At the end of each drone arm, one piece holds the motor on the tube and houses its controller.

Datum: tube axis under the motor; x outward, z up, mm.
- Tube: 40 diameter, ending at x=36. Wire window on top, 32 × 17, at x=14; silicone sealant closes the box's window round the wires. Cross hole for 4 mm rivets at x=−8.
- Lid: 117 × 61 × 1.5, from x=−75 to 42, underside z=44. A foam gasket under its edge, 3 wide, is squeezed to 1.
- Motor on the lid: M4 at (±19, ±24), screwed from below. Lid alone: M3 at (−69, ±24).
- Controller: 70 × 36 × 18, bonded under the lid, x=−70 to 0.
- Lamp lens glued over the tube's end at x=42.
- Peak lift 190 N, torque 9 N m.
- Another clamp starts at x=−89.
- IP65 for the controller.
- 18,000 a year.

A sealed box and a tube clamp in one piece, 18,000 times a year, suit die casting in A380. The bore is cast with taper and then machined to 40 mm.

The box is 19.5 mm deep inside, so the 18 mm controller clears its floor by 1.5 mm. Its wall ends 1 mm below the lid, which sets the gasket's squeeze, while the screw bosses reach the lid and stop it. All six screws stand inside the gasket, and bare metal on metal round their holes can't be trusted to keep out a jet; alone, it would miss IP65. So each boss's top, a land about 2 mm wide that narrows to 1.25 mm beside the gasket, gets a thin ring of silicone sealant just before the lid goes on. The screws are tightened while it is wet, which leaves only a film, so the bosses still stop the lid. Whenever the lid has been off, the rings are laid afresh. A window in the floor meets the one in the tube. The gap between bands at x = 19 crosses under it and leaves an opening of about 8 × 3 mm on each side, between box and tube, so silicone sealant fills the window round the wires.

Below, three bands with 3.5 mm walls grip the tube. A slit along the underside lets three M4 screws close them. The gaps between bands lie at x = ±19, because the motor's screws come up from below there and their heads need a way past the clamp.

Friction alone could let the motor lean round the tube, so a cross hole at x = −8 takes two rivets, which also set it upright.

The model, in build123d:

```python
"""Motor mount. The controller's box on three clamp bands; two rivets set it upright on the tube. As cast, its bore is tapered and its screw holes are solid."""

import math
from build123d import *

CUT = Mode.SUBTRACT
UP = (Align.CENTER, Align.CENTER, Align.MIN)
X, Y, Z = Vector(1, 0, 0), Vector(0, 1, 0), Vector(0, 0, 1)
BOTH = (1, -1)
CLEAR = {3: 3.4, 4: 4.5, 5: 5.5, 8: 8.4}  # clearance holes, ISO 273
TUBE_D = 40
TUBE_BORE = 37
BOX_BACK = -75
BOX_FRONT = 42
BOX_HALF = 30.5
BOX_UNDER = 21
BOX_TOP = 44
BOX_WALL = 2.8
LID_ROUND = 5
LID_SEAL_W = 3
LID_SEAL_SET = 1
WINDOW_X, WINDOW_L, WINDOW_W = 14, 32, 17  # from the box into the tube; it passes an XT90 plug
RIVET_HOLE = 4.1
RIVET_GRIP = 6
MOUNT_RIVET_X = -8
MOUNT_RIVET_Y = TUBE_BORE / 2 + RIVET_GRIP
CLAMP_BACK, CLAMP_D, LUG_HALF, LUG_Z, CLAMP_SCREWS = -38, 47, 7.5, -31, (-30, 0, 31)
MOTOR_SCREWS, MOTOR_SEAT = [(x * 19, y * 24) for x in BOTH for y in BOTH], 22
LID_SCREWS = [(-69, side * 24) for side in BOTH]


def tan(degrees):
    return math.tan(math.radians(degrees))


def peg(at, way, d, length, draft=0.0, mode=Mode.ADD):
    """A round boss or hole from a point along a direction; it narrows by the draft angle."""
    with Locations(Plane(Vector(at), z_dir=way)):
        if draft:
            Cone(d / 2, d / 2 - length * tan(draft), length, align=UP, mode=mode)
        else:
            Cylinder(d / 2, length, align=UP, mode=mode)


def bore(at, way, d, length):
    """A hole through, centred on a point."""
    peg(Vector(at) - way * length / 2, way, d, length, mode=CUT)


def block(xs, ys, zs, mode=Mode.ADD):
    with Locations((sum(xs) / 2, sum(ys) / 2, sum(zs) / 2)):
        Box(*(abs(b - a) for a, b in (xs, ys, zs)), mode=mode)


def outline(plane, points, radius=0, inset=0):
    with BuildSketch(plane) as sketch:
        Polygon(*points, align=None)
        if inset:
            offset(amount=-inset, kind=Kind.INTERSECTION)
        if radius:
            fillet(sketch.vertices(), radius)
    return sketch.sketch


def prism(plane, points, length, radius=0, inset=0, mode=Mode.ADD):
    extrude(outline(plane, points, radius, inset), length, dir=plane.z_dir, mode=mode)


def pad(plane, length, width, height, radius=0, draft=0.0, mode=Mode.ADD):
    """A rectangular boss, rib or pocket on a plane; it narrows by the draft angle."""
    ends = []
    for rise in (0, height):
        less = rise * tan(draft)
        with BuildSketch(plane.offset(rise)) as end:
            if radius:
                RectangleRounded(length - 2 * less, width - 2 * less, radius - less)
            else:
                Rectangle(length - 2 * less, width - 2 * less)
        ends.append(end.sketch)
    if draft:
        loft(ends, ruled=True, mode=mode)
    else:
        extrude(ends[0], height, mode=mode)


def level(x, y, z):
    return Plane((x, y, z))


def mirrored(half):
    return half + [(x, -y) for x, y in reversed(half) if y]


BOX_MIDDLE, BOX_LENGTH = (BOX_BACK + BOX_FRONT) / 2, BOX_FRONT - BOX_BACK
CLAMP_SLIT = [(-1.6, -15), (-2.6, -40), (2.6, -40), (1.6, -15)]


def wire_window():
    """The way from the controller's box into the tube"""
    with BuildPart() as room:
        pad(Plane((WINDOW_X, 0, 26), x_dir=X, z_dir=-Z), WINDOW_L + 1, WINDOW_W + 1, 14, 4, 3)
    return room.part


def cored_bore(side):
    """One half of the mount's bore as cast, from its middle outward."""
    with BuildPart() as core:
        peg(X * side * BOX_FRONT, X * -side, TUBE_D - 0.6, BOX_FRONT, draft=1.5)
    return core.part


def inside_lid_gasket(z):
    pad(level(BOX_MIDDLE, 0, z), BOX_LENGTH - 2 * LID_SEAL_W, 2 * (BOX_HALF - LID_SEAL_W), 2, LID_ROUND - 1, mode=CUT)


cast = False

with BuildPart() as piece:
    peg((CLAMP_BACK, 0, 0), X, CLAMP_D, BOX_FRONT - CLAMP_BACK)
    block((CLAMP_BACK, BOX_FRONT), (-13, 13), (15, BOX_UNDER + 2))
    prism(Plane.YZ.offset(CLAMP_BACK), [(-LUG_HALF, -20), (-LUG_HALF, -39), (0, -39.4), (LUG_HALF, -39), (LUG_HALF, -20)], 2 * -CLAMP_BACK)
    for x, half in ((CLAMP_BACK - 4, 4.1), (MOTOR_SCREWS[0][0], 3.8), (-MOTOR_SCREWS[0][0], 3.8)):  # gaps between the bands
        prism(Plane.XY.offset(-40), mirrored([(x - half, 0), (x - half - 0.7, 26), (x + half + 0.7, 26), (x + half, 0)]), 70, mode=CUT)
    with BuildPart():
        prism(level(0, 0, BOX_UNDER), mirrored([(BOX_BACK - 0.6, 0), (BOX_BACK, BOX_HALF - 3), (BOX_BACK + 3, BOX_HALF), (BOX_FRONT - 3, BOX_HALF), (BOX_FRONT, BOX_HALF - 3)]), BOX_TOP - BOX_UNDER)
        for side in BOTH:
            split(bisect_by=Plane((0, 0, BOX_UNDER), z_dir=(0, -side * tan(1.2), 1)))
    pad(Plane((BOX_MIDDLE, 0, BOX_TOP), x_dir=X, z_dir=-Z), BOX_LENGTH - 2 * BOX_WALL, 2 * (BOX_HALF - BOX_WALL), 19.5, 4, 2.2, CUT)
    for (x, y), d in [(at, 8.5) for at in MOTOR_SCREWS] + [(at, 8) for at in LID_SCREWS]:  # a ring of silicone sealant on each top seals it to the lid
        peg((x, y, BOX_TOP), -Z, d, 20, draft=-2)
    with BuildPart(mode=CUT):  # rebate for the lid's gasket
        pad(level(BOX_MIDDLE, 0, BOX_TOP - LID_SEAL_SET), BOX_LENGTH + 4, 2 * BOX_HALF + 4, 2)
        inside_lid_gasket(BOX_TOP - LID_SEAL_SET)
    for side in BOTH:
        peg((MOUNT_RIVET_X, side * MOUNT_RIVET_Y, 0), Y * -side, 10, 3, draft=-5)
    add(wire_window(), mode=CUT)  # silicone sealant fills it round the wires
    prism(Plane.YZ.offset(CLAMP_BACK), CLAMP_SLIT, 90, mode=CUT)
    for x, y in MOTOR_SCREWS:
        peg((x, y, MOTOR_SEAT), -Z, 7.4, 2, draft=-5, mode=CUT)
    if cast:
        for side in BOTH:
            add(cored_bore(side), mode=CUT)
    else:
        peg((BOX_FRONT, 0, 0), -X, TUBE_D, 84, mode=CUT)
        bore((MOUNT_RIVET_X, 0, 0), Y, RIVET_HOLE, 2 * MOUNT_RIVET_Y)
        for x, y in MOTOR_SCREWS:
            peg((x, y, BOX_TOP), -Z, CLEAR[4], 23, mode=CUT)
        for x, y in LID_SCREWS:
            peg((x, y, BOX_TOP), -Z, 3, 9, mode=CUT)
            peg((x, y, BOX_TOP), -Z, 2.5, 11, mode=CUT)
        for x in CLAMP_SCREWS:
            peg((x, 0, LUG_Z), Y, CLEAR[4], 10, mode=CUT)
            peg((x, 0, LUG_Z), -Y, 4, 10, mode=CUT)

result = piece.part
```
